In a toy dart launcher, five catches lie 72° apart round a central cam. Each holds one cocked dart and lets it go when the cam pushes outward. Radii are from the cam's axis, in mm.

- Dart: 4 across, centred on radius 10. Its tail tapers to 1.6; behind a square shoulder it has a neck 2.6 across and 3.4 long. It pushes along its axis with 7.4 N.
- Channel: 2.6 high; 7.7 wide out to radius 12, then 9.1 wide to radius 15.
- Cam: radius 2.7 at rest, 5.5 at its lobe.
- Return spring: 2.3 outside, wire 0.22. It stands on a seat at radius 18.2 and should be 5 long at rest.
- A dart pushed in must latch by itself.
- 300,000 a year.

A flat slider with a hole round the dart can latch and release with one short movement. The hole is 5 mm across but centred on radius 8.6, inward of the dart. The tapered tail enters it and wedges the catch outward. At the neck the spring drops the catch 0.7 mm behind the shoulder.

The rounded nose starts at about radius 4.0, so the lobe moves it 1.5 mm. The hole's outer edge goes from 11.1 to 12.6, clear of the dart's edge at 12.

Acetal slides well against the dart under load, and at 2.4 mm thick the catch is free in its channel. The nose is pointed because five square ones would collide near the axis. Ears 8.8 mm wide meet both ends of the wider channel, and so limit travel to 1.8 mm in all. A 1.76 mm peg carries the spring, so catch and spring go in together.

CAD program (CadQuery, mm):

```python
"""Catch. Its hole lies inward of the bore. A dart's tail wedges it outward, its spring drops it behind the dart's shoulder, and the cam pushes its nose out to fire.
The spring sits on its peg, and goes in with it."""

import cadquery as cq

BORE_R = 10
CATCH, CATCH_T, CATCH_NOSE = [(3.8, 0), (6.6, 3.7), (12, 3.7), (12, 4.4), (13.2, 4.4)], 2.4, 0.8  # half of a catch, from the launcher's axis outward
CATCH_HOLE = 5
CATCH_OFF = 1.4
CATCH_SPRING = (2.3, 0.22, 5)


def about_x(points):
    """A closed outline from its +Y half."""
    return [*points, *[(x, -y) for x, y in points[::-1] if y]]


end, r = CATCH[-1][0], CATCH_SPRING[0] / 2 - CATCH_SPRING[1] - 0.05
peg = (
    cq.Workplane("YZ", origin=(end, 0, CATCH_T / 2))
    .circle(r)
    .extrude(1.5)
    .faces(">X")
    .chamfer(0.3)
)
result = (
    cq.Workplane("XY")
    .polyline(about_x(CATCH))
    .close()
    .extrude(CATCH_T)
    .edges("|Z")
    .edges("<X")
    .fillet(CATCH_NOSE)
    .union(peg)
    .faces(">Z")
    .workplane(origin=(BORE_R - CATCH_OFF, 0, CATCH_T))
    .cskHole(CATCH_HOLE, CATCH_HOLE + 2 * 0.2, 90)
)
```
